We need a seat for each front castor of a 600 kg transport robot; 300 a year. Take the swivel axis at the castor's mounting face as datum, with x outboard, y back and z up.

The castor bolts up from below with four M8 screws at x ±40, y ±30, and nobody can hold a nut above it. Turning, it sweeps a radius of 67 below the seat. The robot's floor lies at z −66, with a round opening of radius 73. A frame web stands at x −116, and the side rail at x 86. A lift column starts at y 85, so stay short of that.

Under braking the castor pushes up with 2.4 kN, acting up to 22 off the swivel axis. The frame around it is welded stainless, and the area gets damp.

The castor has to turn freely under a seat 66 above the floor, so the piece is a U standing over it, with both legs welded to the floor and one end to the web. Stainless 304 welds to its neighbours and needs no paint.

The legs stand 148 apart inside, which leaves 7 round the sweep. With 5 mm sheet the outside reaches y 79, short of the lift column. It runs from the web to x 51.

The top is the loaded part. With 2.4 kN acting 22 off the axis, one leg takes 1.56 kN. At the bolt line, 44 from that leg, this gives 69 N m on a net width of 106: 155 MPa, where 304 yields at about 210. Welded legs lower it further.

The four holes are 10.5 wide, for the spigots of M8 weld nuts, so the castor goes on from below with one key. There is also a slot of 90 x 40 inboard of the castor plate. Laser cutting and two bends make the piece.

CAD program (FreeCAD, mm):

```python
"""Castor bridge. Stands over a front castor, welded to the spine and the floor; z = 0 is the castor's seat, +x outboard."""

import FreeCAD as App
import Part
from FreeCAD import Vector

FLOOR_Z, FLOOR_T = 30, 4
FLOOR_TOP = FLOOR_Z + FLOOR_T
SPINE_X = 85
WEB_T = 4
WEB_X = SPINE_X + WEB_T
BRIDGE_T, BRIDGE_SPAN, BRIDGE_END = 5, 148, 256
ARM_X = 205
CASTOR_H = 100
CASTOR_SCREWS = [(x, y) for x in (-40, 40) for y in (-30, 30)]
WELD_NUT = {5: (9, 4, 7), 8: (14, 6.5, 10.5)}  # DIN 929: across flats, height, hole in the sheet

half, foot = BRIDGE_SPAN / 2, FLOOR_TOP - CASTOR_H


def block(half_width, top, radius):
    """Block from the foot up to top, as long as the bridge, with its two upper long edges rounded."""
    box = Part.makeBox(BRIDGE_END - WEB_X, 2 * half_width, top - foot, Vector(WEB_X - ARM_X, -half_width, foot))
    edges = [e for e in box.Edges
             if abs(e.CenterOfMass.z - top) < 1e-6 and abs(abs(e.CenterOfMass.y) - half_width) < 1e-6]
    return box.makeFillet(radius, edges)


def slot(x, length, width, height):
    """Slot along y, centred on (x, 0), from z = 0 up."""
    r = width / 2
    s = length / 2 - r
    outline = Part.Wire([
        Part.LineSegment(Vector(x + r, -s, 0), Vector(x + r, s, 0)).toShape(),
        Part.Arc(Vector(x + r, s, 0), Vector(x, s + r, 0), Vector(x - r, s, 0)).toShape(),
        Part.LineSegment(Vector(x - r, s, 0), Vector(x - r, -s, 0)).toShape(),
        Part.Arc(Vector(x - r, -s, 0), Vector(x, -s - r, 0), Vector(x + r, -s, 0)).toShape(),
    ])
    return Part.Face(outline).extrude(Vector(0, 0, height))


bridge = block(half + BRIDGE_T, BRIDGE_T, 8 + BRIDGE_T).cut(block(half, 0, 8))
for x, y in CASTOR_SCREWS:
    bridge = bridge.cut(Part.makeCylinder(WELD_NUT[8][2] / 2, BRIDGE_T + 2, Vector(x, y, -1)))
bridge = bridge.cut(slot(-78, 90, 40, BRIDGE_T))

result = bridge
Part.show(result)
```
